Background: the nose of a robotic mower rolls on two casters. This is the body of the wheel, under its soft tread.

Distances are from the wheel's middle plane.

- Finished wheel with tread: 92 mm across, 43 mm wide. The tread is a thermoplastic elastomer and needs at least 2.5 mm at its edges.
- Axle: an 8 mm rod entering from one side. A fixed spacer ends at 19 mm on that side; a clip sits at 11 mm on the other, and the rod ends at 15 mm.
- Bearings: two sealed 8 x 22 x 7.
- A cap, 72.2 mm across with a 1.5 mm edge, snaps in on the clip's side, seated at 17.5 mm.
- Load: 130 N from a kerb.
- Runs in wet grass and must not hold water.

60,000 a year are needed.

The tread's material settles the body's: an elastomer grade made for polypropylene bonds to it when moulded round it. So the body is moulded in PP, 78 mm across, and a 0.8 mm ridge round its middle also keys the tread.

Spacer and clip leave 30 mm for the bearings, so they go to the two ends, with centres 23 mm apart and one on each side of the load. The seat on the clip's side has a lead-in and holds only 5.4 mm of its bearing, yet even the whole 130 N on it is only 130 / (22 x 5.4) = 1.1 MPa. The seats are moulded 0.7 mm small and reamed to 21.97 mm for a light press fit.

A 2.5 mm web near the spacer's side joins hub and rim, and six 2.2 mm ribs stiffen it. The ribs end at 17.5 mm and seat the cap, which snaps under a small bead inside the rim. Twelve slots through the web let water out. Their outer edges lie 35.5 mm from the axle's centre, at the rim's inner face; slots that ended at 25.5 mm would leave water some 10 mm deep inside the rim. The ribs part the inside into six chambers, and one slot midway in each would still hold nearly 4 mm when the wheel stops on a rib. So six slots lie midway, and six cross the ribs' feet and open the chambers on both sides. One is then always within 15 degrees of the bottom, and only some 1 mm stays by the cap, where the rim's draft falls away from the slots. The web keeps 9.5 mm between slots, and even one such bridge would carry the whole 130 N at 130 / (9.5 x 2.5) = 5.5 MPa, where PP bears some 30.

The part in build123d (millimetres):

```python
"""Caster wheel."""

import functools
import math
from build123d import *

THIN = 2.5  # thickness of the web
DRAFT = math.tan(math.radians(1))
GRIP, REAM_STOCK = 0.03, 0.7  # a reamed seat's hold on its bearing, and what the mould leaves in it
CASTER_HALF = 21.5
CASTER_CORE = 39
CASTER_FACE = [(CASTER_CORE - 0.3, -CASTER_HALF), (CASTER_CORE, -3), (CASTER_CORE + 0.8, -1.2), (CASTER_CORE + 0.8, 1.2), (CASTER_CORE, 3), (CASTER_CORE - 0.3, CASTER_HALF)]
CASTER_CAP, CASTER_CAP_SEAT = CASTER_CORE - 2.9, CASTER_HALF - 4
WHEEL_BEARINGS = (-19, 4)


def outline(corners, z=0.0, grow=0.0):
    """A closed outline at height z through corners (x, y) or (x, y, radius), grown all round by grow."""
    spots = [Vector(c[0], c[1], z) for c in corners]
    sense = math.copysign(1, sum(a.cross(b).Z for a, b in zip(spots, spots[1:] + spots[:1])))
    ends, arcs = [], []
    for k, here in enumerate(spots):
        come, go = (here - spots[k - 1]).normalized(), (spots[(k + 1) % len(spots)] - here).normalized()
        out = Vector(come.Y + go.Y, -come.X - go.X, 0) * (sense / (1 + come.dot(go)))
        here, turn = here + out * grow, math.atan2(come.cross(go).Z, come.dot(go))
        radius = max(corners[k][2] + grow * sense * math.copysign(1, turn), 0.3) if corners[k][2:] and corners[k][2] else 0
        reach = radius * math.tan(abs(turn) / 2)
        ends.append((here - come * reach, here + go * reach))
        arcs.append([Edge.make_tangent_arc(ends[-1][0], come, ends[-1][1])] if radius else [])
    edges = []
    for k, (_, leave) in enumerate(ends):
        arrive = ends[(k + 1) % len(ends)][0]
        edges += arcs[k] + ([Edge.make_line(leave, arrive)] if (arrive - leave).length > 1e-4 else [])
    return Wire(edges)


def oblong(width, length, radius=0.0, x=0.0, y=0.0):
    return [(x + i * width / 2, y + j * length / 2, radius) for i, j in ((-1, -1), (1, -1), (1, 1), (-1, 1))]


def tiers(corners, *levels):
    """A loft of one outline through levels (z, grow): drafted walls, steps and chamfers."""
    return Solid.make_loft([outline(corners, z, grow) for z, grow in levels], ruled=True)


def slab(corners, z0, z1, grow=0.0):
    return Solid.extrude(Face(outline(corners, z0, grow)), (0, 0, z1 - z0))


def drafted(corners, root, tip, grow=0.0, draft=DRAFT):
    """An outline drawn from root to tip, narrowing by the draft."""
    return tiers(corners, (root, grow), (tip, grow - abs(tip - root) * draft))


def turned(profile, x=0.0, y=0.0, arc=360):
    """The outline (r, z) or (r, z, radius) revolved about the upright through x, y."""
    return Pos(x, y, 0) * Solid.revolve(Plane.XZ * Face(outline(profile)), arc, Axis.Z)


FRONT = Plane.XZ  # outlines (x, z), drawn out along -y


def spokes(count, profile, thick, root, tip, start=0):
    """Radial ribs of one outline (r, z), thinning from root to tip."""
    rib = (FRONT * slab(profile, -thick, thick)) & drafted(oblong(400, thick), root, tip, 0, DRAFT * 0.6)
    return [Rot(0, 0, start + k * 360 / count) * rib for k in range(count)]


def cored(bearing):
    """The radius of a bearing's seat as the mould leaves it."""
    return (bearing - REAM_STOCK) / 2


def bearing_seat(bearing, mouth, floor, x=0.0, y=0.0, grip=GRIP):
    """What drill and reamer take out of it; the drill's point relieves the shoulder, so that only the outer ring bears."""
    way, seat, drill = math.copysign(1, floor - mouth), (bearing - grip) / 2, (bearing - 0.5) / 2
    return turned([(0, mouth - way), (seat, mouth - way), (seat, floor), (drill, floor), (0, floor + way * drill * math.tan(math.radians(31)))], x, y)


@functools.cache
def make_caster_wheel(reamed=True):
    (near, far), inner, wall, bead = WHEEL_BEARINGS, CASTER_CAP + 0.15, THIN - CASTER_HALF, CASTER_CAP_SEAT + 1.6
    seat = cored(22)
    section = [(11.6, -CASTER_HALF), *CASTER_FACE, (inner + 0.2, CASTER_HALF), (inner - 0.5, bead + 0.7), (inner - 0.5, bead + 0.3), (inner, bead), (inner - 0.6, wall), (14, wall),
        (13.6, far + 7), (11.3, far + 7), (seat + 0.07, far + 4), (seat, far), (9.8, far), (9.5, near + 7), (seat - 0.05, near + 7), (seat + 0.09, near - 1)]
    with BuildPart() as wheel:
        add(turned(section))
        add(spokes(6, [(13, wall - 1), (inner + 1, wall - 1), (inner + 1, CASTER_CAP_SEAT), (inner - 4, CASTER_CAP_SEAT), (13, far + 4)], 2.2, wall - 2, CASTER_CAP_SEAT + 1))
        add([Rot(0, 0, 30 * k) * slab(oblong(3, 8, 1, 34, 0), -CASTER_HALF - 1, wall + 1) for k in range(12)], mode=Mode.SUBTRACT)  # drains at the rim, under the ribs and midway
        if reamed:
            add([bearing_seat(22, -CASTER_HALF, near + 7), bearing_seat(22, far + 7, far)], mode=Mode.SUBTRACT)
    return wheel.part


result = make_caster_wheel()
```
